Grip vacuum at -80 kPa has to cross a robot's turning wrist, from the hollow forearm axle up into the hand. Please design the short tube that bridges the two. It is fixed in the hand and turns in an O-ring in the axle, through 180° at up to 320°/s.

All depths are on the wrist axis, measured from the underside of the hand's flange.

- Upward: a reamed 2.5 mm hole, 6.5 deep, ending in a floor round a 2 mm passage.
- 0.5 to 3.5 down: a cap with a 3.4 mm hole.
- 3.5 to 5.7 down: the gland, 5 mm in diameter, with an O-ring of 2.5 bore and 1.6 cord.
- 5.7 to 8.7 down: a plastic bush, 2.7 bore.
- Below that: a 4.5 mm bore, free to 19 down.

The hand is lowered onto the axle with the ring already in place, so the tube must enter it blind without cutting it. Keep the air passage at least 2 mm wide. The air is clean, 15 to 35 °C, and no particles may be shed. Quantity: 600 a year, two per robot.

This tube is both an air passage and a sealing journal. Stainless 304 capillary tube already has the 2 mm bore, so it only needs cutting, grinding outside and polishing. The polish matters because the O-ring rubs on it at every stroke, and a rough surface would wear the ring and leak.

I grind the outside to 2.48. That slips into the 2.5 reamed hole with a film of sealant, and leaves 0.11 a side in the bush. In the 5 mm gland the ring's cord is pressed from 1.6 to (5 - 2.48) / 2 = 1.26, a squeeze of 21%.

The length is 16: 6.5 bonded in the hand, against the hole's floor, and 9.5 projecting. The tip so ends 0.8 beyond the bush.

Its last 1 mm tapers to 2.2, to spread the ring as the hand comes down. The taper starts 2.8 past the gland, so the ring always runs on the full diameter.

The taper alone could still cut the ring. The gland presses the empty ring's bore down to 5 - 2 x 1.6 = 1.8, so a sharp rim, 0.1 wide, would land on the rubber 0.2 a side outside the opening, and the cap's hole lets it stray another 0.6. The 2 mm bore leaves no room for a finer tip. So the rim's outer edge has a polished radius of 0.1. The hand also goes on with a round-nosed 1.9 mm pin through the tube, held down from above and standing 8 out of its tip: the pin opens the ring and centres the tube, and is then drawn out upward, before the hand's passage is closed above. With the hand seated, the pin reaches 9.5 + 8 = 17.5 down, within the 19 that are free.

The part in CadQuery (millimetres):

```python
"""Wrist nipple. z = 0 is the end against the hole's floor, 6.5 above the flange's underside; z runs down the wrist axis to the tapered tip."""

import cadquery as cq

PIPE_D = 2.5
PIPE_BORE = 2
PIPE_TIP, PIPE_TAPER = 2.2, 1  # the end that enters the O-ring is tapered
TIP_ROUND = 0.1  # polished, so that the rim doesn't cut the O-ring; a 1.9 pin through the bore leads it in
WRIST_NIPPLE_L = 16
SLIP = 0.02

nipple = (
    cq.Workplane("XZ")
    .moveTo(PIPE_BORE / 2, 0)
    .lineTo((PIPE_D - SLIP) / 2, 0)
    .lineTo((PIPE_D - SLIP) / 2, WRIST_NIPPLE_L - PIPE_TAPER)
    .lineTo(PIPE_TIP / 2, WRIST_NIPPLE_L)  # the taper leads it through the O-ring
    .lineTo(PIPE_BORE / 2, WRIST_NIPPLE_L)
    .close()
    .revolve(360, (0, 0, 0), (0, 1, 0))
    .faces(">Z")
    .edges(cq.selectors.RadiusNthSelector(-1))  # the rim's outer edge
    .fillet(TIP_ROUND)
)

result = nipple
```
